This member closes one long side of a rail cart's welded frame and forms its skirt. 60 a year.

Heights are from the frame's underside, lengths from the cart's middle.
- The deck lies on it at 200; the frame is 2,300 long outside.
- End members of 200 × 75 section meet it at both corners, which must close without open ends.
- Six outriggers butt against its inner side.
- Two lifting clips are welded outside at ±580, height 115. Each may pull up with 9.3 kN; outriggers stand at ±600.
- A stop station sits outside, held by two M5 screws: at −810, height 115, and at −950, height 165. Its cable gland, M16 × 1.5 with 8 mm of thread, enters at −880, height 140.
- A pendant's gland, M20 × 1.5 with 9 mm of thread, enters at +92, height 112.
- Dry, dusty hall; knocks from trucks.

A rolled channel with its back outward gives a smooth skirt and two flanges, one for the deck to rest on. I take UPN 200 in S235, sawn to 2,300. Its web is 8.5 and its tapered flanges average 11.5; the model wrongly draws 10 throughout, which is no stock size. Before it is made, the drawing must change to UPN 200, the end members with it so that the mitres match, and the outriggers must grow by 1.5 to reach the thinner web.

Both ends are mitred at 45°, so back and flanges meet those of the end members and the corner welds shut.

The 8.5 mm web is enough for the threads. It holds all 8 mm of the smaller gland's thread and 8.5 of the larger one's 9 mm, more than five turns, and gives an M5 screw up to 1.7 diameters, so the four tapped holes need no loose nuts behind the skirt. The two glands and the station's screws go straight into it.

The lifting clips sit 20 mm from an outrigger's line, so their 9.3 kN passes almost directly into the frame and hardly bends the channel.

The model, in CadQuery:

```python
"""Control channel. x points up from its mid-height, 100 over the frame's underside; y points inward from its back, and z runs along it from its middle."""

import cadquery as cq

FLANGE_D = 340
AXLE_Z = FLANGE_D / 2
BLOCK_H = 88.9
DECK_L = 2300
BEAM_H, BEAM_FLANGE, BEAM_WALL = 200, 75, 10
PAD_T = 20
POST_H = 89
PAD_Z = AXLE_Z + BLOCK_H
FRAME_Z = PAD_Z + PAD_T + POST_H
CROSS_YS = (-1000, -600, -200, 200, 600, 1000)  # backs of the cross members
BOX_T = 2
BOX_Y = CROSS_YS[3]
GEAR = {  # place on the rail, width, height, depth, poles
    "feed": (292, 50, 50, 48, 8), "breaker": (239, 54, 82, 70, 3), "control": (193, 36, 82, 70, 2),
    "supply": (154, 40, 90, 92, 4), "stations": (108, 50, 50, 48, 8), "main": (60, 45, 78, 84, 4), "forward": (14, 45, 78, 84, 4),
    "reverse": (-32, 45, 78, 84, 4), "overload": (-78, 45, 70, 78, 4), "radio": (-147, 90, 86, 58, 8),
    "limits": (-218, 50, 50, 48, 8), "diode": (-254, 13, 60, 54, 2), "motor": (-290, 50, 50, 48, 8)}
STATION_AT, STATION_Z = 880, FRAME_Z + 140
STATION_SCREWS = (140, 50)
HOLSTER_Z = FRAME_Z + 8
PENDANT_CABLE = 12
HANK_R = 48
PENDANT_Y, PENDANT_Z = BOX_Y - GEAR["stations"][0], HOLSTER_Z + BOX_T + PENDANT_CABLE / 2 + 2 * HANK_R  # where the lead leaves the skirt
SIDES = (-1, 1)


def mitred_channel(length):
    """Rolled channel along z, its back on y = 0."""
    end = length / 2
    return (
        cq.Workplane("YZ")
        .polyline([(0, -end), (BEAM_FLANGE, BEAM_FLANGE - end), (BEAM_FLANGE, end - BEAM_FLANGE), (0, end)])
        .close()
        .extrude(BEAM_H / 2, both=True)
        .cut(
            cq.Workplane("XY")
            .box(BEAM_H - 2 * BEAM_WALL, BEAM_FLANGE, length + 2 * BEAM_WALL, centered=(True, False, True))
            .translate((0, BEAM_WALL, 0))
        )
    )


def station_holes(along):
    """Place on a channel's back and thread of a station's two screws, and of the gland behind it."""
    up = STATION_Z - FRAME_Z - BEAM_H / 2
    screws = [((up + k * STATION_SCREWS[1] / 2, along - k * STATION_SCREWS[0] / 2), 5) for k in SIDES]
    return [*screws, ((up, along), 16)]


CONTROL_HOLES = [*station_holes(-STATION_AT), ((PENDANT_Z - FRAME_Z - BEAM_H / 2, PENDANT_Y), 20)]

beam = mitred_channel(DECK_L)
for place, size in CONTROL_HOLES:
    beam = beam.cut(cq.Workplane("XZ").pushPoints([place]).circle(size / 2).extrude(-BEAM_WALL))

result = beam
```
